Design the fixed blade of a hand-lever shear that cuts 1 mm mild steel, 1,250 mm wide. We build 300 machines a year, with one each.

Take x along the cut from the table's near end, y rearward from the cutting plane and z up from the table top. The blade stands in a step of the table: floor at z = -49.2, back at y = -12.2, open from x = 210 to 1,520. The table's rear face is at y = -8, so the floor is only 4.2 mm deep. At each screw a 1.0 mm shim pack, 90 mm long, lies against the step's back. Seven M10 threads sit at z = -30, from x = 262 at 200 mm pitch.

The sheet lies between x = 245 and 1,495. The moving blade passes 0.08 mm behind y = 0, so nothing may stand proud there. It presses down with up to 930 N and sideways with about 280 N.

Edges must be clean enough to seam, and the blade must take regrinding on its rear face.

Wear and regrinding decide the material: D2, hardened to 58 HRC. It hardens in air and so distorts little, which lets me start from 12 x 50 mm flat bar and grind only about 0.4 mm off each side, to 11.2 x 49.2 mm. That fills the step's height and, with the shims, brings the rear face to y = 0. The floor ends at y = -8, so the blade stands on the front 3.2 mm of its sole, or 1.4 mm once 1.8 mm is ground off, and its edge overhangs by 8 mm. The cutting force tips it rearward with 930 x 8 = 7.4 N m, but the side thrust presses it against the shims with 280 x 49.2 = 13.8 N m. So the floor carries the cutting force and the screws only hold the blade back.

The bar is sawn 1,275 mm long, from x = 230 to 1,505. It overlaps a full sheet by 15 mm at the near end and 10 mm at the far end.

The edge is ground to 85 degrees. The top falls 1 mm toward the front, so the sheet bears on the edge itself.

Screws enter from the rear face. Their countersinks are 26 mm wide for 22.4 mm heads, so the heads lie (26 - 22.4) / 2 = 1.8 mm deep. That is the allowance for regrinding, made up by shims. The holes are drilled before hardening.

The model, in OpenSCAD:

```openscad
// Lower blade.

$fn = 96;

BLADE_T = 11.2;
BLADE_PITCH = 200;
LOWER_ANGLE = 85;
LOWER_X = [230, 1505];
LOWER_W = 49.2;
LOWER_HOLES = [for (i = [0:6]) [262 + BLADE_PITCH * i, -30]];
BLADE_SINK = 26;  // the ISO 10642 M10 heads lie 1.8 under the faces, which are reground and made up with shims
BLADE_HOLE = 11;
eps = 0.01;

drop = BLADE_T / tan(LOWER_ANGLE);

// Through hole down from z = 0, with a 90 degree countersink
module countersunk_hole(r, sink_r, depth) {
    rotate_extrude()
        polygon([
            [0, -depth - eps],
            [r, -depth - eps],
            [r, r - sink_r],
            [sink_r + eps, eps],
            [0, eps]
        ]);
}

difference() {
    translate([LOWER_X[0], 0, 0])
        rotate([90, 0, 90])
            linear_extrude(height = LOWER_X[1] - LOWER_X[0])
                polygon([[0, 0], [-BLADE_T, -drop], [-BLADE_T, -LOWER_W], [0, -LOWER_W]]);

    for (p = LOWER_HOLES)
        translate([p[0], 0, p[1]])
            rotate([-90, 0, 0])
                countersunk_hole(BLADE_HOLE / 2, BLADE_SINK / 2, BLADE_T);
}
```
